The hub is the fixed head of a toy grabber: it holds the outer roots of three flexible fingers. Datum: front rim, Z toward the shaft.

- Finger tabs at (0, -38) and (±26.5, 23), facing 270°, 60° and 120°: a neck 2.2 x 7 mm between shoulders 5.9 apart, centred near z = 2.95. They go in sideways, without tools, and push rearward and inward. Total 100 N, up to half on the first.
- Shaft cup: rim at z = 30, bore 44, 8 deep, then a room 37 wide to z = 49.5. Its 5.2 mm bosses lie along Y at x = ±14, z = 44, and must hold the hub.
- Rod: 15 mm, its end disc with a flat 5.75 from the axis toward +Y. It enters from the rear, one way only, and slides.
- A sleeve 19.4 across, with ridges to radius 13, comes in to z = 29.
- A separate front plate takes 2.6 x 8 screws at radius 20, at 30°, 150° and 270°, onto seats at z = 5.3.
- 100,000 a year.

Because a separate plate closes the front, the hub can be a deep open shell. It is ABS, parted at the front rim, with walls mostly of 1.5 mm and a drum 66 mm across.

Each finger hook is a 2.5 mm slot, 5.5 high and open to one side. The fingers push inward, so the inner prong is the stiff one. The outer prong is 1.6 mm thick and springs, and its 1.1 mm barb snaps behind the tab.

At the rear a step fits the cup's bore. Beyond it stands a neck whose bore has a flat, so the rod's end goes in one way only. Straps 2 mm thick on either side of the neck have eyes 5.6 wide for the shaft's bosses. The core passes through the step to form these eyes, so they need no slide.

The posts for the plate's screws are cored from behind, to avoid thick plastic, and their pilots are blind. Two flutes in the drum give room above the paired hooks. Three hollow lobes stand round the drum.

The part in build123d (millimetres):

```python
"""Hub. Z along the stem from its front rim; the thumb's hook is toward -Y."""

import math
from build123d import *

WALL = 1.5
DRAFT = 1  # degrees
FINE_DRAFT = 0.6  # on ribs, bores and sliding faces
PLAY = 0.25  # a side, between pieces that slide
LEAD = 0.4  # lead-in chamfers
PILOT_D, PILOT_L = 2, 7.2
BOSS_D = 5.2
BAR_D = 15
BORE_R = BAR_D / 2 - WALL
CUP_D = 47
CUP_L = 21
CUP_SCREW_X, CUP_SCREW_Y = 14, 14
HUB_H, HUB_R, HUB_BAND_H, HUB_BAND_EDGE_R, HUB_UPPER_R, HUB_EDGE_R = 30, 33, 13, 0.9, 31.5, 1.5
LOBE_ANGLES, LOBE_R, LOBE_PROUD, LOBE_TAPER_L, LOBE_UPPER_R, LOBE_INSET, LOBE_WALL, LOBE_BLEND_R = (90, 210, 330), 7, 4.5, 5, 6, 1, 1.8, 2.5
STEP_R, STEP_H = CUP_D / 2 - WALL - PLAY, 7.3
NECK_R, NECK_H = BAR_D / 2 + PLAY + WALL, CUP_L - WALL - 0.3
STRAP_T, STRAP_X, STRAP_WINDOW_W, STRAP_HOLE_W = 2, 18.2, 5.6, 5.2  # two eyes on the neck take the stem's bosses
FLUTE_SIDE, FLUTE_BACK = 4.6, 6  # the drum is cut back above the hooks of the two paired fingers
FACE_INSET = 0.3
FACE_WELL_H = 3.5
FACE_SCREW_R, FACE_SCREW_ANGLES, POST_D, POST_HOLE_D = 20, (30, 150, 270), 5.8, 3.4
THUMB_Y, PAIR_X, PAIR_Y, PAIR_ANGLE = -38, 26.5, 23, 30
SEATS = [((0, THUMB_Y), 270, 1), ((PAIR_X, PAIR_Y), 90 - PAIR_ANGLE, -1), ((-PAIR_X, PAIR_Y), 90 + PAIR_ANGLE, 1)]  # place on the hub, outward way, open side
HOOK_H, HOOK_MOUTH, HOOK_END = 5.5, 7, 6.8
PRONG, BARB, BARB_LAND = 1.6, 1.1, 0.4  # the outer prong springs; its barb has a 20 degree ramp and catches the tab by 0.6 to 0.8
TAB_T = 2.2
TAB_W = 7
SLOT_PLAY = 0.15
SLOT_W = TAB_T + 2 * SLOT_PLAY
FAR = 300  # longer than any piece


def rounded(corners):
    """A polygon whose corners (x, y, radius) are rounded."""
    with BuildSketch() as shape:
        Polygon(*[corner[:2] for corner in corners], align=None)
        for x, y, radius in corners:
            if radius:
                fillet(shape.vertices().sort_by_distance((x, y, 0))[0], radius)
    return shape.sketch


def counter_clockwise(corners):
    """The corners in counter-clockwise order."""
    area = sum(a[0] * b[1] - b[0] * a[1] for a, b in zip(corners, corners[1:] + corners[:1]))
    return corners if area > 0 else corners[::-1]


def strip(width, y0, y1, x=0, radius=0):
    """A rectangle about x, from y0 to y1."""
    return rounded([(x - width / 2, y0, radius), (x + width / 2, y0, radius), (x + width / 2, y1, radius), (x - width / 2, y1, radius)])


def drafted(sketch, start, end, angle=DRAFT):
    """The sketch drawn along Z from start to end, narrowing as it goes; a negative angle widens it."""
    way = (0, 0, math.copysign(1, end - start))
    with BuildPart() as prism:
        extrude(Pos(0, 0, start) * sketch, abs(end - start), dir=way)
        draft([face for face in prism.faces() if abs(face.normal_at().Z) < 0.5], Plane((0, 0, start), z_dir=way), angle)
    return prism.part


def cone(diameter, start, end, angle=DRAFT):
    """A round pin along Z that has its diameter at start and narrows toward end; a negative angle widens it."""
    radii = [diameter / 2, diameter / 2 - abs(end - start) * math.tan(math.radians(angle))]
    with BuildPart() as pin:
        with Locations((0, 0, (start + end) / 2)):
            Cone(*(radii if end > start else radii[::-1]), abs(end - start))
    return pin.part


def turned(corners):
    """A profile of corners (r, z, radius) revolved about Z."""
    with BuildPart() as body:
        revolve(Plane.XZ * rounded(counter_clockwise(corners)), Axis.Z)
    return body.part


def pilot():
    """A screw's pilot hole along +Z from its mouth at z = 0, with a lead-in."""
    return turned([(0, 0, 0), (PILOT_D / 2 + LEAD, 0, 0), (PILOT_D / 2, LEAD, 0), (PILOT_D / 2 - 0.06, PILOT_L, 0), (0, PILOT_L, 0)])


def seat_place(seat, inward=0):
    """The frame of a finger's hook: X outward, Y along the slot."""
    (x, y), angle, side = seat
    return Location((x, y, 0), (0, 0, angle)) * Pos(-inward, 0)


def hook(back, side, sprung=1):
    """Plan of a hook, open toward that side: a slot between a stiff prong that reaches back so far and a sprung one with a barb, outward (1) or inward (-1)."""
    slot, end, mouth = SLOT_W / 2, TAB_W / 2 + SLOT_PLAY, HOOK_MOUTH
    corners = [(-back, -HOOK_END, 0.6), (slot + PRONG, -HOOK_END, 1.2), (slot + PRONG, mouth, 0.5), (slot, mouth, 0), (slot - BARB, end + BARB_LAND, 0), (slot - BARB, end, 0),
               (slot, end, 0), (slot, -end - PLAY, 0.4), (-slot, -end - PLAY, 0.4), (-slot, mouth - 1.6, 0), (-slot - 0.6, mouth, 0), (-back, mouth, 0.6)]
    return rounded(counter_clockwise([(sprung * x, side * y, radius) for x, y, radius in corners]))


def hook_core(back):
    """Plan of the pocket that cores a hook, from its inner prong to so far behind the slot."""
    prong = SLOT_W / 2 + WALL
    return strip(back - prong, -TAB_W / 2, TAB_W / 2, -(back + prong) / 2, 0.4)


def flutes(grow=0):
    """Plans of the two flutes in the drum."""
    back, wall = -FLUTE_BACK - grow, -FLUTE_SIDE - grow
    return [seat_place(seat) * rounded(counter_clockwise([(back, seat[2] * wall, 0.8 + grow), (HUB_R, seat[2] * wall, 0), (HUB_R, seat[2] * HUB_R, 0), (back, seat[2] * HUB_R, 0)])) for seat in SEATS[1:]]


def hub_plan(radius, inset):
    """Plan of the room in the hub: a circle less the three lobes and the two flutes."""
    with BuildSketch() as plan:
        Circle(radius - inset)
        with PolarLocations(HUB_R, len(LOBE_ANGLES), LOBE_ANGLES[0]):
            Circle(LOBE_R - WALL + inset, mode=Mode.SUBTRACT)
        add(flutes(inset), mode=Mode.SUBTRACT)
    return plan.sketch


def hub_room(inset=WALL):
    """The room inside the hub's drum and step."""
    with BuildPart() as room:
        add(drafted(hub_plan(HUB_R, inset), 0, HUB_BAND_H - inset, FINE_DRAFT))
        add(drafted(hub_plan(HUB_UPPER_R, inset), 0, HUB_H - inset, FINE_DRAFT))
        add(cone(2 * (STEP_R - inset), HUB_H - 2 * inset, HUB_H + STEP_H - inset))
    return room.part


def drum(radius, lobe_x, lobe_radius, height, edge):
    """One step of the drum, with the three lobes blended into it and its upper edge rounded."""
    with BuildSketch() as plan:
        Circle(radius)
        with PolarLocations(lobe_x, len(LOBE_ANGLES), LOBE_ANGLES[0]):
            Circle(lobe_radius)
        fillet([v for v in plan.vertices() if abs(math.hypot(v.X, v.Y) - radius) < 0.01 < abs(v.Y)], LOBE_BLEND_R)
    with BuildPart() as body:
        add(drafted(plan.sketch, 0, height))
        fillet(body.edges().group_by(Axis.Z)[-1], edge)
    return body.part


def lobe_loft(rows):
    """A round body through rows of (z, x, radius)."""
    with BuildPart() as body:
        for z, x, radius in rows:
            with BuildSketch(Plane.XY.offset(z)):
                with Locations((x, 0)):
                    Circle(radius)
        loft(ruled=True)
    return body.part


def lobe_ends():
    """What a lobe at +X adds to the drum: its end that stands proud of the rim, and the taper between its two sizes."""
    with BuildPart() as ends:
        with Locations((HUB_R, 0)):
            add(cone(2 * LOBE_R, 0, -LOBE_PROUD))
        fillet(ends.edges().group_by(Axis.Z)[0], 0.6)
        add(lobe_loft([(HUB_BAND_H - 1, HUB_R, LOBE_R - 0.3), (HUB_BAND_H + LOBE_TAPER_L + 1, HUB_R - LOBE_INSET, LOBE_UPPER_R - 0.5)]))
    return ends.part


def lobe_hole(wall=LOBE_WALL):
    """The hole that cores a lobe at +X from the front."""
    with BuildPart() as hole:
        add(lobe_loft([(-LOBE_PROUD, HUB_R, LOBE_R - wall), (HUB_BAND_H - 1, HUB_R, LOBE_R - wall - 0.3),
                       (HUB_BAND_H + LOBE_TAPER_L, HUB_R - LOBE_INSET, LOBE_UPPER_R - wall - 0.3), (HUB_H - wall, HUB_R - LOBE_INSET, LOBE_UPPER_R - wall - 0.5)]))
        fillet(hole.edges().group_by(Axis.Z)[-1], HUB_EDGE_R - wall / 2)
    return hole.part


def keyed(radius, flat):
    """A circle with a flat toward +Y."""
    with BuildSketch() as plan:
        Circle(radius)
        add(strip(FAR, flat, FAR), mode=Mode.SUBTRACT)
    return plan.sketch


def strap_windows():
    """The windows under the neck's two straps, which open down through the step."""
    top = HUB_H + CUP_SCREW_Y + BOSS_D / 2 + PLAY
    with BuildPart() as windows:
        for z, grow, width in ((HUB_H + STEP_H - 2 * WALL, 0.15, STRAP_HOLE_W), (top, 0, STRAP_T + 0.4)):
            with BuildSketch(Plane.XY.offset(z)):
                with Locations((CUP_SCREW_X, 0)):
                    Rectangle(STRAP_WINDOW_W + 2 * grow, width)
        loft(ruled=True)
        mirror(about=Plane.YZ)
    return windows.part


def post_hole(grow=0):
    """The hole that cores a screw post at +X from behind, and its notch in the step."""
    top, floor = HUB_H + STEP_H + 1, FACE_INSET + FACE_WELL_H + WALL + PILOT_L + WALL
    with BuildPart() as hole:
        with Locations((FACE_SCREW_R, 0)):
            add(cone(POST_HOLE_D + 2 * grow, top, floor - grow, FINE_DRAFT))
        add(drafted(strip(4, -POST_HOLE_D / 2 - 0.1 - grow, POST_HOLE_D / 2 + 0.1 + grow, FACE_SCREW_R + 2), top, HUB_H, FINE_DRAFT))
    return hole.part


step, neck, post = HUB_H + STEP_H, HUB_H + NECK_H, FACE_INSET + FACE_WELL_H + WALL
with BuildPart() as hub:
    # a stepped drum with two flutes and three cored lobes
    add(drum(HUB_R, HUB_R, LOBE_R, HUB_BAND_H, HUB_BAND_EDGE_R))
    add(drum(HUB_UPPER_R, HUB_R - LOBE_INSET, LOBE_UPPER_R - 0.05, HUB_H, HUB_EDGE_R))
    add(turned([(0, HUB_H, 0), (STEP_R, HUB_H, 0), (STEP_R - 0.15, step, 0.8), (0, step, 0)]))
    for flute in flutes():
        add(drafted(flute, 0, HUB_H + 1, -FINE_DRAFT), mode=Mode.SUBTRACT)
    for angle in LOBE_ANGLES:
        add(Rot(0, 0, angle) * lobe_ends())
    # three hooks, each on two webs
    for seat, back in zip(SEATS, (-THUMB_Y - HUB_R - 0.1, FLUTE_BACK - 0.1, FLUTE_BACK - 0.1)):
        add(drafted(seat_place(seat) * hook(back + 1, seat[2]), 0, HOOK_H, FINE_DRAFT))
        add(drafted(seat_place(seat) * hook_core(back), 0, HOOK_H, -FINE_DRAFT), mode=Mode.SUBTRACT)
    add(hub_room(), mode=Mode.SUBTRACT)
    for angle in LOBE_ANGLES:
        add(Rot(0, 0, angle) * lobe_hole(), mode=Mode.SUBTRACT)
    # the neck, keyed to the rod, and a strap on each side
    add(drafted(keyed(NECK_R, BORE_R + WALL), step - WALL / 2, neck, FINE_DRAFT))
    add(drafted(strip(2 * STRAP_X, -STRAP_T / 2, STRAP_T / 2), step - WALL / 2, neck, FINE_DRAFT))
    add(strap_windows(), mode=Mode.SUBTRACT)
    add(drafted(keyed(BAR_D / 2 + PLAY + 0.15, BORE_R + 0.15), step - 2 * WALL, neck, FINE_DRAFT), mode=Mode.SUBTRACT)
    chamfer(hub.faces().sort_by(Axis.Z)[-1].inner_wires()[0].edges(), LEAD)
    # three posts for the face's screws
    for angle in FACE_SCREW_ANGLES:
        with Locations(Rot(0, 0, angle) * Pos(FACE_SCREW_R, 0, post)):
            add(cone(POST_D, 0, HUB_H - post - WALL / 2, -FINE_DRAFT))
            add(pilot(), mode=Mode.SUBTRACT)
        with BuildPart(mode=Mode.PRIVATE) as head:
            with Locations((FACE_SCREW_R, 0)):
                add(cone(POST_D, post, step - WALL / 2, -FINE_DRAFT))
            add(cone(2 * (STEP_R - WALL / 2), HUB_H - WALL, step), mode=Mode.INTERSECT)
        add(Rot(0, 0, angle) * head.part)
        add(Rot(0, 0, angle) * post_hole(), mode=Mode.SUBTRACT)

result = hub.part
```
